- Turns a drone's camera cradle up and down, driven by a toothed belt.
- Datum: the outer face of the bearing housing. Inboard is toward the camera.
- Two bearings, 8 mm bore and 5 mm wide, are centred 2.5 and 30.5 mm inboard.
- The cradle's block, 8 mm wide with an 8 mm bore and a 3 mm cross hole, is centred 42 mm inboard.
- The 86 mm pulley occupies 10 to 18 mm outboard. Its web lies at 15 to 18 mm, with a 10 mm centre hole and four M3 holes on a 28 mm circle. Inboard of the web it is hollow to 77 mm diameter. A 2 mm cap with the same holes lies outside it.
- Stall torque 4.3 N·m; belt pull 105 N.
- 300 a year.

Everything here is round about one axis, so the shaft is turned from 7075 bar. The worst section is the 8 mm journal at its cross hole, where 4.3 N·m gives about 62 MPa in shear, a comfortable figure for this alloy.

The journal runs 46 mm from the shoulder in one diameter, 0.02 mm under size. Bearings and block slide on by hand, so no assembly force passes through the balls. Anodising alone would not stop the loose inner rings from creeping and fretting on it, so they go on with a low-strength retaining compound.

Outboard, a 10.5 mm collar bears on the inner ring only and leads to a 35 mm flange, 5 mm thick. That sits inside the pulley's hollow, which keeps the belt close to the bearing. Four M3 threads take the pulley screws, and a 9.9 mm pilot centres pulley and cap. The pilot's end has a 4 mm socket, 9 mm deep.

The model, in build123d:

```python
"""Drive shaft."""

import math
from build123d import *

PLATE = 2
M3 = 3
LEAD_IN = 0.4
JOURNAL_FIT = -0.02
PULLEY_Z = 10
PULLEY_W = 8
PULLEY_WEB = 3
FLANGE_D, FLANGE_BOLTS, PILOT_D = 35, 28, 10
FLANGE_TOP = PULLEY_Z + PULLEY_W - PULLEY_WEB
CAP_TOP = PULLEY_Z + PULLEY_W + PLATE
SMALL_BEARING = (8, 16, 5)
BLOCK_T = 8
SHAFT_PIN = 42  # from the drive shaft's shoulder to its ISO 8752 spring pin
POT_SHAFT = 4
DRIVE_SOCKET = 9
SPRING_PIN_D = 3  # nominal diameter: that of the drilled hole
ON_FLOOR = (Align.CENTER, Align.CENTER, Align.MIN)


def around(points, angles):
    """The points, turned about the origin to each angle."""
    return [(x * math.cos(a) - y * math.sin(a), x * math.sin(a) + y * math.cos(a)) for a in map(math.radians, angles) for x, y in points]


def rod(d, z0, z1, at=((0, 0),), mode=Mode.ADD):
    """Upright cylinders in the open part."""
    with Locations(*[(x, y, min(z0, z1)) for x, y in at]):
        Cylinder(d / 2, abs(z1 - z0), align=ON_FLOOR, mode=mode)


def bore(d, z0, z1, at=((0, 0),)):
    rod(d, z0, z1, at, Mode.SUBTRACT)


def half_section(points):
    """The half section (radius, z) of a round piece, as a sketch."""
    with BuildSketch(Plane.XZ, mode=Mode.PRIVATE) as section:
        Polygon(*points, align=None)
    return section.sketch


FLANGE_SCREWS = around([(FLANGE_BOLTS / 2, 0)], (45, 135, 225, 315))


def flanged_end(collar_d, collar_z):
    """The outline (radius, z) of a shaft from its bearing's shoulder, over the pulley's flange, to the pilot."""
    flange, pilot, top = FLANGE_D / 2, PILOT_D / 2 - 0.05, CAP_TOP - 0.5
    return [(collar_d / 2, collar_z), (collar_d / 2, PULLEY_Z), (flange - LEAD_IN, PULLEY_Z), (flange, PULLEY_Z + LEAD_IN), (flange, FLANGE_TOP - LEAD_IN),
            (flange - LEAD_IN, FLANGE_TOP), (pilot, FLANGE_TOP), (pilot, top - LEAD_IN), (pilot - LEAD_IN, top)]


def journal(d, end, shoulder):
    """One sliding fit from the end to the shoulder, so that no force of assembly goes through the balls."""
    r = (d + JOURNAL_FIT) / 2
    return [(r - LEAD_IN, end), (r, end + LEAD_IN), (r, shoulder)]


COLLAR_D = 10.5
DRIVE_SHAFT_PROFILE = journal(SMALL_BEARING[0], -SHAFT_PIN - BLOCK_T / 2, 0) + flanged_end(COLLAR_D, 0)


def solid_section(profile):
    return half_section([(0, profile[0][1]), *profile, (0, profile[-1][1])])


profile = DRIVE_SHAFT_PROFILE
pin = SHAFT_PIN
socket = DRIVE_SOCKET
flange_screws = FLANGE_SCREWS
set_screw = None

section, top = solid_section(profile), profile[-1][1]
with BuildPart() as part:
    revolve(section, Axis.Z)
    bore(POT_SHAFT, top - socket, top)
    if set_screw is not None:
        with Locations(Pos(0, 0, set_screw) * Rot(-90, 0, 0)):
            Cylinder(M3 / 2, COLLAR_D, align=ON_FLOOR, mode=Mode.SUBTRACT)
    with Locations((0, 0, -pin)):
        Cylinder(SPRING_PIN_D / 2, 2 * SMALL_BEARING[0], rotation=(0, 90, 0), mode=Mode.SUBTRACT)
    if flange_screws:
        bore(M3, PULLEY_Z, FLANGE_TOP, flange_screws)

result = part.part
```
